- Turns a toy's roof dish from a large ring gear.
- Datum: the pinion's axis, with z = 0 on the deck below.
- Deck: 3.0 mm hole, 2.1 deep, as the lower bearing.
- Ring gear: 52 teeth, module 0.8, shifted 0.4 of a module, axis 24.9 mm away, teeth from z = 1.4 to 4.3. Ratio 52 to 9.
- Dish: a 3 mm stem with a flat 1.0 mm from its axis, reaching 3 mm down from its foot, which rests at z = 6.2. A moulding stub of up to 0.6 mm may stand on the tip. The foot runs in the dome's hole and steadies the top.
- Dome: a fixed face at z = 6.4 keeps the pinion down.
- Obstacle: a fixed round bar, 6 mm across, passes 7.6 mm from the axis at z = 1.7.
- 28 rpm; up to 15 N mm when a child holds the dish.
- 100,000 a year, pushed together by hand.

Everything stacks between deck and dome. A 2.8 mm stub turns in the deck's hole, a shoulder stands 0.2 mm above the deck, and the top flange ends 0.2 below the dome. The pinion needs no fastener.

Nine teeth of module 0.8 run from z = 2.1 to 5.1 and overlap the ring's by 2.2 mm. Their tips are 4.5 mm from the axis, and the bar's side comes within about 4.6, so a chamfer takes 0.4 mm off the teeth's lower ends over 1.2 mm of height. They keep full depth above it.

The stem's socket is 3.6 mm deep, which leaves room for the stub on its tip. Two crush ribs press the stem against a flat in the socket and hold the dish down. The flat also carries the 15 N mm, so the ribs needn't.

It is moulded in ABS. The gate lies in a well 0.5 mm deep in the top face, so that its stub can't rub on the dome.

CAD program (CadQuery, mm):

```python
"""Dish pinion, about its axis. The deck lies at z = -4.9 here, so the brief's levels are 4.9 higher than the program's."""

from math import acos, cos, degrees, pi, radians, sin, tan
import cadquery as cq

LEAST_DRAFT = 0.6
PLAY = 0.2  # running fits, on the diameter and along the axis
GRIP = 0.04  # snug seats that are held some other way too, on the diameter
CRUSH, CRUSH_RIB = 0.2, 0.22  # press fits: how much too tight their ribs are on the diameter, and a rib's foot
GATE_WELL = (1.5, 0.5)
DISH_GATE_R = 3
PRESSURE_ANGLE, ADDENDUM, DEDENDUM = 20, 0.9, 1.2
BACKLASH = 0.12  # of a module, on each gear
DISH_PINION = (9, 0.8, 0.2)
DISH_PINION_EASE = (0.4, 1.2)  # the chamfer at its teeth's lower ends, which pass the fixed round bar: across, high
DECK_Z = -4.9
SPOKE_Z = 0.2
DISH_TIP_D = 3
DISH_STUB_D = 2.8
DISH_SEAT_Z = 1.3
DISH_TIP_FLAT = 1
DISH_SOCKET = 3.6  # deep enough for the gate's stub on the stem's tip


def polar(r, angle):
    return (r * cos(radians(angle)), r * sin(radians(angle)))


def turned(profile):
    """A profile of (radius, z) revolved about z."""
    return cq.Workplane("XZ").polyline(profile).close().revolve(360, (0, 0, 0), (0, 1, 0))


def ribbed_seat(body, d, z0, z1, ribs=4, lead=0.2):
    """A press seat for a pin of diameter d, from its mouth at z0 down to z1: the bore has draft, and only its narrow ribs are tight; they crush at about 10 N a millimetre, which leaves 15 to 24 MPa in the hubs."""
    bore, tip = d / 2 + GRIP / 2, (d - CRUSH) / 2
    mouth = bore + (z0 - z1) * tan(radians(LEAST_DRAFT))
    body = body.cut(turned([(0, z0), (mouth + lead, z0), (mouth, z0 - lead), (bore, z1), (0, z1)]))

    def section(z, r):
        return cq.Wire.makePolygon(
            [
                cq.Vector(bore + 0.06, -CRUSH_RIB / 2, z),
                cq.Vector(bore + 0.06, CRUSH_RIB / 2, z),
                cq.Vector(r, CRUSH_RIB / 8, z),
                cq.Vector(r, -CRUSH_RIB / 8, z),
            ],
            close=True,
        )

    ridge = cq.Solid.makeLoft([section(z0 - lead, bore + 0.05), section(z0 - lead - 0.3, tip), section(z1, tip)], True)
    for k in range(ribs):
        turn = cq.Location(cq.Vector(0, 0, 0), cq.Vector(0, 0, 1), 360 * (k + 0.5) / ribs)
        body = body.union(cq.Workplane(obj=ridge.moved(turn)))
    return body


def gear(teeth, module, shift, z0, z1):
    """A spur gear with involute teeth from z0 to z1, the first on +x."""
    alpha, pitch_r = radians(PRESSURE_ANGLE), module * teeth / 2
    base, root, tip = pitch_r * cos(alpha), pitch_r + module * (shift - DEDENDUM), pitch_r + module * (shift + ADDENDUM)

    def half(r):
        roll = acos(min(base / r, 1))
        return degrees((pi / 2 + 2 * shift * tan(alpha) - BACKLASH) / teeth + tan(alpha) - alpha - tan(roll) + roll)

    middle = (base + tip) / 2
    outline = cq.Workplane("XY", origin=(0, 0, z0))
    for k in range(teeth):
        a = 360 * k / teeth
        start = polar(root, a - half(base))
        outline = outline.lineTo(*start) if k else outline.moveTo(*start)
        outline = (
            outline.lineTo(*polar(base, a - half(base)))
            .threePointArc(polar(middle, a - half(middle)), polar(tip, a - half(tip)))
            .lineTo(*polar(tip, a + half(tip)))
            .threePointArc(polar(middle, a + half(middle)), polar(base, a + half(base)))
            .lineTo(*polar(root, a + half(base)))
        )
    return outline.close().extrude(z1 - z0)


(count, m, shift), (across, high) = DISH_PINION, DISH_PINION_EASE
tip, foot = m * (count / 2 + shift + ADDENDUM), SPOKE_Z - 3

pinion = (
    cq.Workplane("XY", origin=(0, 0, SPOKE_Z))
    .circle(9.2 / 2)
    .extrude(DISH_SEAT_Z - SPOKE_Z)
    .faces(">Z")
    .edges()
    .chamfer(0.3)
)
pinion = pinion.union(gear(*DISH_PINION, foot, SPOKE_Z))
pinion = pinion.cut(turned([(tip - across, foot), (tip + across, foot), (tip + across, foot + 2 * high)]))

hub = cq.Workplane("XY", origin=(0, 0, DECK_Z + PLAY)).circle(4.2 / 2).extrude(foot - DECK_Z - PLAY)
stub = (
    cq.Workplane("XY", origin=(0, 0, DECK_Z - 2))
    .circle(DISH_STUB_D / 2)
    .extrude(2 + PLAY)
    .faces("<Z")
    .edges()
    .chamfer(0.3)
)
pinion = pinion.union(hub).union(stub)

pinion = ribbed_seat(pinion, DISH_TIP_D, DISH_SEAT_Z, DISH_SEAT_Z - DISH_SOCKET)
flat = cq.Workplane("XY", origin=(0, DISH_TIP_FLAT, DISH_SEAT_Z - DISH_SOCKET)).box(
    2.6, 1.6 - DISH_TIP_FLAT, DISH_SOCKET - 0.3, centered=(True, False, False)
)
pinion = pinion.union(flat)

well_d, well_depth = GATE_WELL
gate_well = cq.Solid.makeCone(
    well_d / 2,
    well_d / 2 - well_depth * tan(radians(10)),
    well_depth,
    cq.Vector(DISH_GATE_R, 0, DISH_SEAT_Z),
    cq.Vector(0, 0, -1),
)
pinion = pinion.cut(cq.Workplane(obj=gate_well))

result = pinion
```
